Inside a welding positioner, a reducer's pinion drives a larger spur wheel. A finger drawn into that mesh would be crushed, so the pinion needs a fixed guard. Distances along the shaft run from the wall that the pinion projects from.

- Pinion: 138 mm over its teeth, which lie from 49 to 113 mm.
- Wheel: 348 mm over its teeth, from 51 to 111 mm, on a shaft 231 mm from the pinion's.
- No gap beside the moving wheel may admit a finger; aim at 5 mm.
- One end stands level with the wall's face, over the 180 mm bore that takes the reducer. The reducer's face closes this bore 15 mm down. A flat lid will be welded to the other end.
- Two small screw tabs will be welded to its outside at the wall.
- Nothing bears on it but a hand or a dropped tool.
- The gears are greased. 20 machines a year, one guard in each.

The guard has to surround the pinion and yet let the wheel in. It is a sleeve with one notch, made from a laser-cut strip of 3 mm S235 that is rolled round. Cutting the notch while the strip is flat avoids any machining of a curved part.

The inside radius is 78 mm, 9 mm off the pinion's tips. The length is 116 mm, so the lid stands 5 mm from the wheel and 3 mm from the pinion. It is set from the wheel, whose teeth end 2 mm sooner than the pinion's. A lid 5 mm beyond the pinion's teeth would leave 7 mm beside the wheel. That is 2 mm over the aim and would let a fingertip in, with the pinion's tips only 12 mm behind the lid's edge.

At the wall, the sleeve's outside of 162 mm leaves a gap of 9 mm all round inside the bore. It leads only to the reducer's face, 15 mm down. To reach the teeth, a finger would have to turn back round the sleeve's edge and go 49 mm along its inside, which none can.

The notch starts 46 mm from the wall, 5 mm before the wheel, and runs out at the lid end. Its half-angle follows from the wheel's tip circle enlarged by 5 mm, which cuts the sleeve's outside at 41.8°; it is rounded up to 42°.

The rolled ends leave a seam of under 3 mm, directly opposite the notch and so farthest from the mesh. The seam needs no weld of its own, since the lid ties the ends together.

CAD program (OpenSCAD, mm):

```openscad
// Drive nip guard. Its end at z = 0 stands at the drive wall, over the reducer's bore; a lid closes the other.

$fn = 180;
eps = 0.01;

MODULE = 6;
DRIVE_TEETH = 21;
DRIVE_W = 64;
TILT_W = 110;
WHEEL_TEETH = 56;
WHEEL_W = 60;
WHEEL_HUB_L = 40;
GUARD_T = 3;
WALL_X = -159;
WALL_T = 20;
PINION_X = -440;
// a guard stands too near the mating gear for a finger; its seam is in degrees each way
NIP_GAP = 5;
NIP_ROOM = 9;
NIP_SEAM = 1;

function tip_diameter(teeth) = MODULE * (teeth + 2);

// Half the angle of a pinion's guard that its mate's tips, with their gap, sweep away.
function notch_angle(radius, teeth, mate) =
    let (outside = radius + GUARD_T, distance = MODULE * (teeth + mate) / 2)
    ceil(acos((pow(distance, 2) + pow(outside, 2) - pow(tip_diameter(mate) / 2 + NIP_GAP, 2))
        / (2 * distance * outside)));

WHEEL_X = PINION_X + TILT_W + WHEEL_HUB_L;
DRIVE_OUT = WALL_X - WHEEL_X + (DRIVE_W - WHEEL_W) / 2;  // reducer face to the pinion's far side

// a rolled sleeve round a pinion; the mating gear runs through its notch
radius = tip_diameter(DRIVE_TEETH) / 2 + NIP_ROOM;
length = DRIVE_OUT - WALL_T - (DRIVE_W - WHEEL_W) / 2 + NIP_GAP;  // the lid's gap is measured from the wheel, which ends before the pinion
notch = notch_angle(radius, DRIVE_TEETH, WHEEL_TEETH);
notch_l = WHEEL_W + 2 * NIP_GAP;

module sleeve() {
    rotate([0, 0, 180 + NIP_SEAM])
        rotate_extrude(angle = 360 - 2 * NIP_SEAM)
            translate([radius, 0])
                square([GUARD_T, length]);
}

module gear_notch() {
    rotate([0, 0, -notch])
        rotate_extrude(angle = 2 * notch)
            translate([radius - 2 * GUARD_T, length - notch_l])
                square([4 * GUARD_T, notch_l + eps]);
}

difference() {
    sleeve();
    gear_notch();
}
```
